- Sits near the end of a hand-turned shaft and drives one of two links that push a switch's plug contacts onto live bars.
- Shaft: 14 mm diameter, with a flat 5.5 mm from its axis. The flat ends in a shoulder that locates this piece along the shaft.
- Link pin: a rivet with a 6 mm tenon and a 4 mm grip, 15 mm from the axis. It stands 175 degrees clockwise from the direction the flat faces, seen from this end of the shaft.
- The link runs on the shoulder's side. On the other side a fixed steel cheek is 8 mm from the shoulder; the rivet's peened head needs 2 mm of that.
- Load: half of 350 N, at any angle over a 190 degree turn.
- 1,500 a year, indoors.

The load is small: 175 N at 15 mm is 2.6 N m. What matters is the angle, because this crank has to run in step with a second one on the same shaft.

So the hole is D-shaped, 14.2 mm with a flat 5.55 mm from the centre. The flat sets the angle and the shaft's shoulder the place, and a weld then only has to hold it. But that is true only with the right face outward. Turned over, the plate still fits the shaft, and its pin then stands 10 degrees out of step with the second crank, which is 2.6 mm at the pin. A plain outline wouldn't show which face is which, so this one has a round notch 2 mm deep in its side beside the rivet hole, where 6.9 mm of steel remains. The right face is outward when the notch is on the right, as seen from this end of the shaft with the pin up. The plate is 4 mm S235, to suit the rivet's grip, and with the peened head it leaves 2 mm to the cheek.

The outline is a slot shape 24 mm wide. It leaves about 5 mm of steel around the shaft hole and 4.8 mm between that and the 6.2 mm rivet hole. It is laser-cut, tumbled, and zinc-plated once welded.

The part in OpenSCAD (millimetres):

```openscad
// Assist crank.

$fn = 96;

PLATE = 4;
TENON_HOLE = 6.2;
ASSIST_D = 14;
THROW = 15;
ASSIST_SWING = 190;
CRANK_FLAT = 5.5;
NOTCH = 2;  // deep; marks the face that goes outward, z = PLATE
eps = 0.01;

function polar(radius, angle) = radius * [cos(angle), sin(angle)];

function heading(a, b) = atan2(b[1] - a[1], b[0] - a[0]);

module arm(a, b, width) {
    translate(a)
        rotate(heading(a, b))
            hull() {
                circle(d = width);
                translate([norm(b - a), 0])
                    circle(d = width);
            }
}

module d_hole(flat) {
    difference() {
        circle(d = ASSIST_D + 0.2);
        translate([-ASSIST_D, -ASSIST_D])
            square([2 * ASSIST_D, ASSIST_D - flat - 0.05]);
    }
}

pin = polar(THROW, ASSIST_SWING / 2);

module crank() {
    difference() {
        linear_extrude(PLATE)
            arm([0, 0], pin, 24);
        translate([0, 0, -eps])
            linear_extrude(PLATE + 2 * eps) {
                d_hole(CRANK_FLAT);
                translate(pin)
                    circle(d = TENON_HOLE);
                // On the right, seen from the outward face with the pin up
                translate(pin + polar(24 / 2, ASSIST_SWING / 2 - 90))
                    circle(r = NOTCH);
            }
    }
}

crank();
```
